The sheet cover of a measuring head has a notch in its left wall, because the clamp of the sensor inside stands out through it. A removable guard must close the notch and keep fingers off the clamp.

Lengths run rearward from the sensor's axis, heights from the notch's middle, depths outward from the wall's outer face.
- Notch: from −24 mm to the wall's rear edge at 150 mm, 70 mm high.
- Clamp: stands out 5 mm, within 18 mm of the axis and 34 mm above and below the middle.
- The cover's front lies at −40 mm; a fixed plate lies at 155 mm, and the head slides up and down before it.
- Two M4 threads at 55 mm, heights ±42 mm, start 2 mm inside the wall's outer face and are 10 mm deep. They also hold the cover.

It comes off by hand whenever the sensor is changed, and takes a 50 N push. Sixty a year, for indoor use.

The guard is a shallow lid. Bent from sheet it would have four open corners to weld; milled from aluminium 6061 plate it is one stiff piece, and 60 a year need no tool.

It is 10 mm thick with a pocket 7 mm deep, so the clamp has 2 mm of air and a 3 mm face remains. The pocket is 74 mm high, 3 mm clear above and below the clamp. It runs 174 mm along the guard, further than the clamp needs, and takes 0.24 kg off the moving head.

The outline, 186 × 114 mm, runs from −36 to 150 mm. It laps the notch by 22 mm above and below and stays 5 mm from the fixed plate behind. Two 4.5 mm holes lie in the solid border. Thumb knobs with 20 mm studs pass guard and wall and still enter the threads by 8 mm, so it comes off without a tool. Black anodising protects it from handling.

The part in CadQuery (millimetres):

```python
"""Clamp guard. Closes the left cover's notch, through which the sensor's clamp stands out."""

import cadquery as cq

CUTTER_R = 6.5  # inside corners of pockets

COVER_BACK = 150
GUARD_Y, GUARD_H, GUARD_T, GUARD_POCKET = (-36, COVER_BACK), 114, 10, (174, 74, 7)
THUMB_Y = 55
THUMB_PITCH = 84
M4_CLEAR = 4.5  # ISO 273, medium

middle = (sum(GUARD_Y) / 2, 0, 0)

pocket = (
    cq.Workplane("XY", origin=middle)
    .box(*GUARD_POCKET, centered=(True, True, False))
    .edges("|Z")
    .fillet(CUTTER_R)
)

guard = (
    cq.Workplane("XY", origin=middle)
    .box(GUARD_Y[1] - GUARD_Y[0], GUARD_H, GUARD_T, centered=(True, True, False))
    .edges("|Z")
    .fillet(4)
    .cut(pocket)
)

thumb_holes = (
    cq.Workplane("XY")
    .pushPoints([(THUMB_Y, -THUMB_PITCH / 2), (THUMB_Y, THUMB_PITCH / 2)])
    .circle(M4_CLEAR / 2)
    .extrude(GUARD_T)
)
guard = guard.cut(thumb_holes)

result = guard
```
